A single M10 low-head screw clamps a prosthetic ankle to a carbon/epoxy plate 11 mm thick. The screw's head is 16 mm across and 6 mm high. It pulls with 25 kN, and has to lie flush with the plate's underside, because another spring passes below. On top of the plate, over a 0.5 mm shim, sits the ankle's titanium base. Its underside has two curved pockets, one each side of the screw, which reach from 8 to 18 mm from the screw's axis, over 100 degrees each plus their round ends.

I want a part between head and plate that spreads this load and keeps the pressure on the laminate under 100 MPa. The plate can be bored to suit, up to 30 mm across, but at least 1.5 mm of laminate must stay above the part. Salt water reaches it, and it touches carbon, so think about corrosion. Our parts list has it in titanium grade 2. We build 1,200 feet a year with one in each.

Directly under the head, 25 kN on a ring from 11 to 16 mm makes 236 MPa, far too much for the laminate. Titanium takes it, and is safe beside carbon in salt water. The listed grade 2 yields near 275, which leaves little margin, so I would change it to Ti-6Al-4V.

The part is a stepped cup, turned from bar. A recess 16.5 mm wide and 6 mm deep sinks the head flush, and leaves a 3 mm floor. The outside has two steps: a flange 26 mm across and 3 mm thick, and a hub 22 mm across and 9 mm long in all. Both press on the laminate, on about 395 mm² together, which makes 63 MPa on average. But they don't share the load evenly: under the same pressure, the 2 mm of laminate above the hub gives only a quarter as much as the 8 mm above the flange. So the hub takes at least 87% of the load, which makes 87 MPa on the 251 mm² of its end, and just under 100 MPa even if it carries the whole load. A 20 mm hub would have only 188 mm² there and press with 104 MPa, 4 MPa over your limit. The plate's bore for the hub is 22.2 mm across, which leaves room for epoxy.

All this needs metal behind the hub's whole end. Pockets that start 8 mm from the screw's axis leave only about 144 mm² of it backed, and there the pressure comes to about 150 MPa. So I ask the designer of the ankle's base to start them at 11 mm, which backs the whole end; without that, the laminate is loaded beyond your limit. The model below doesn't include the plate or the ankle's base. A single deep step of 26 mm would cut away more of the plate. The hub leaves 2 mm of laminate above it, and its end has a 0.5 mm chamfer to enter the bore.

CAD program (CadQuery, mm):

```python
"""Load washer. A cup that sinks the bolt's head and spreads its load over two steps in the laminate. Along z, from its flush face."""

import cadquery as cq

LEAD_IN = 0.5  # at the recess's mouth and on the end of the hub
BOLT_HEAD = 6
BOLT_HOLE, BOLT_RECESS = 11, 16.5
WASHER_D, WASHER_FLANGE, WASHER_HUB_D, WASHER_LENGTH = 26, 3, 22, 9  # the hub's end can take all 25 kN at just under 100 MPa

washer = (
    cq.Workplane("XY")
    .circle(WASHER_D / 2)
    .extrude(WASHER_FLANGE)
    .faces(">Z")
    .workplane()
    .circle(WASHER_HUB_D / 2)
    .extrude(WASHER_LENGTH - WASHER_FLANGE)
    .faces(">Z")
    .edges()
    .chamfer(LEAD_IN)
    .faces("<Z")
    .workplane()
    .cboreHole(BOLT_HOLE, BOLT_RECESS, BOLT_HEAD)
    .faces("<Z")
    .edges(cq.selectors.RadiusNthSelector(0))
    .chamfer(LEAD_IN)
)

result = washer
```
